Between a cylinder's ball rod end and an aluminium crank there is a gap of 17 mm, which this part has to bridge. On one side it meets the ball's flat face, 15.4 mm across with a 12 mm hole; the rod end's housing, 32 mm across, begins 2 mm behind that face and must stay free to tilt. On the other side is the crank's flat pad with an adjusting slot 12.5 mm wide. The slot has two branches, one for each drop side, which part at 88 degrees; for the full 90 degrees of swing the screw sits where they meet. There the pad ends 15 mm from the screw, toward the crank's hub, at a step 2.5 mm high. One M12 screw passes through everything and is tightened to 35 N m. The cylinder pushes with 620 N, square to the screw, at the ball's middle, 8 mm behind its face. The joint swings back and forth at every machine cycle; 400 machines are built a year, with one such joint each.

Each end has its own trouble: the ball offers very little area, and the crank has a slot where the screw passes.

The screw clamps with about 35 / (0.2 × 0.012) = 14.6 kN. On the ball's face, less the 12.2 mm bore, that acts on 69 mm² and makes 211 MPa. Mild steel would be near its limit, so I choose C45, turned from bar and blackened.

The nose is 18 mm across, enough to cover the ball's face while leaving most of the housing free. A cone then widens to 29.6 mm within 8 mm, and the last 9 mm are straight, as a stiff foot. With the screw in the middle of its play, the foot clears the pad's step by 0.2 mm. On a single branch this foot bears about 8.3 mm wide on each side of the slot and presses the aluminium with some 47 MPa. Where the branches meet, it bears on 319 mm², which makes 46 MPa on average, but the middle of that area lies 4.7 mm from the screw, toward the hub. So the pressure rises to about three times the average, some 140 MPa, on the tongue between the branches.

The cylinder's push makes 620 × 0.025 = 15.5 N m at the pad. That shifts the clamping force by only 1.1 mm, so on a single branch the foot stays closed. Where the branches meet, its rim toward the hub lifts over about 2 mm at the end of the swing, and the tongue takes some 155 MPa. Friction still holds the joint, with about 0.15 × 14.6 = 2.2 kN against 620 N. But the crank, a sand casting in A356, bears this pressure only in the T6 temper, which yields at about 165 MPa, so it must be ordered in that temper.

The model, in CadQuery:

```python
"""Pin spacer."""

import cadquery as cq

pivot_face = 95
pivot_washer = (10.2, 20, 3)
crank_x = 117
crank_pad = (16, 29)
swing_cylinder_x = pivot_face + pivot_washer[2] + 10
rod_end_w = 16
pin_spacer_length = crank_x + crank_pad[0] - swing_cylinder_x - rod_end_w / 2
pin_spacer_bore, pin_spacer_nose, pin_spacer_d, pin_spacer_rim = 12.2, 18, 29.6, 9  # its wide foot bridges the crank's slot
edge = 0.3

pin_spacer_outline = [
    (pin_spacer_bore / 2, 0),
    (pin_spacer_nose / 2, 0),
    (pin_spacer_d / 2, pin_spacer_length - pin_spacer_rim),
    (pin_spacer_d / 2, pin_spacer_length - edge),
    (pin_spacer_d / 2 - edge, pin_spacer_length),
    (pin_spacer_bore / 2, pin_spacer_length),
]

spacer = cq.Workplane("XZ").polyline(pin_spacer_outline).close().revolve(360, (0, 0), (0, 1))

result = spacer
```
